Two legs hold a shelf with radio, receiver and antenna over the back of a field robot. Shelf and load weigh about 5.5 kg.

Datum: top of the two foot plates; x from the robot's middle.
- Feet: flat plates, where the legs' centre lines start at x ±232.
- Shelf: folded sheet whose upright side flanges have their outer faces at x ±76, from 204 to 278 mm high and 60 mm long where the legs arrive.
- Both ends are welded. Up to two 5 mm leads run along one face of each leg, held by cable ties.

Branches catch the shelf: allow 300 N from any side. Four a year, outdoors.

Foot and flange are 156 mm apart sideways, so the leg leans. At 33° from upright its centre line reaches the flange 240 mm up, the middle of the flange. The two legs then form an A, and a sideways push of 300 N becomes mostly push and pull along them, at most 150 N / sin 33° = 275 N each.

Fore and aft there is no such help. There 300 N at 278 mm bends the pair with 83 N m, or 42 N m / 1.86 cm³ = 23 MPa in a 30 x 30 x 2 mm tube. S235 is plenty.

Both ends are mitred in the saw: the lower one level for the foot plate, the upper one upright for the flange. That upper cut is 55 mm high and fits within the flange's 74 mm, leaving room for the weld. The leg needs no holes, and its flat face keeps the leads side by side. It is 286 mm long on its centre line and is powder coated after welding.

CAD program (CadQuery, mm):

```python
"""Mast leg, drawn along z from the middle of its lower cut. On the robot it leans 33 degrees inward, with its +x side facing outward and up."""

import math
import cadquery as cq


def tan(degrees):
    return math.tan(math.radians(degrees))


MAST = 30
MAST_LEAN = 33
MAST_X = 232
SHELF_HALF = 76


def sawn(side, wall, length, start=0, end=0):
    """Square tube along z. start and end: mitre of the two cuts."""
    blank = cq.Workplane("XY", origin=(0, 0, -2 * side))
    bore = (
        blank.rect(side - 2 * wall, side - 2 * wall)
        .extrude(length + 4 * side)
        .edges("|Z")
        .fillet(wall / 2)
    )
    tube = (
        blank.rect(side, side)
        .extrude(length + 4 * side)
        .edges("|Z")
        .fillet(1.5 * wall)
        .cut(bore)
    )
    between_cuts = (
        cq.Workplane("XZ")
        .polyline([
            (-side, -side * tan(start)),
            (side, side * tan(start)),
            (side, length + side * tan(end)),
            (-side, length - side * tan(end)),
        ])
        .close()
        .extrude(side, both=True)
    )
    return tube.intersect(between_cuts)


MAST_L, MAST_CUTS = (MAST_X - SHELF_HALF) / math.sin(math.radians(MAST_LEAN)), (-MAST_LEAN, 90 - MAST_LEAN)

result = sawn(MAST, 2, MAST_L, *MAST_CUTS)
```
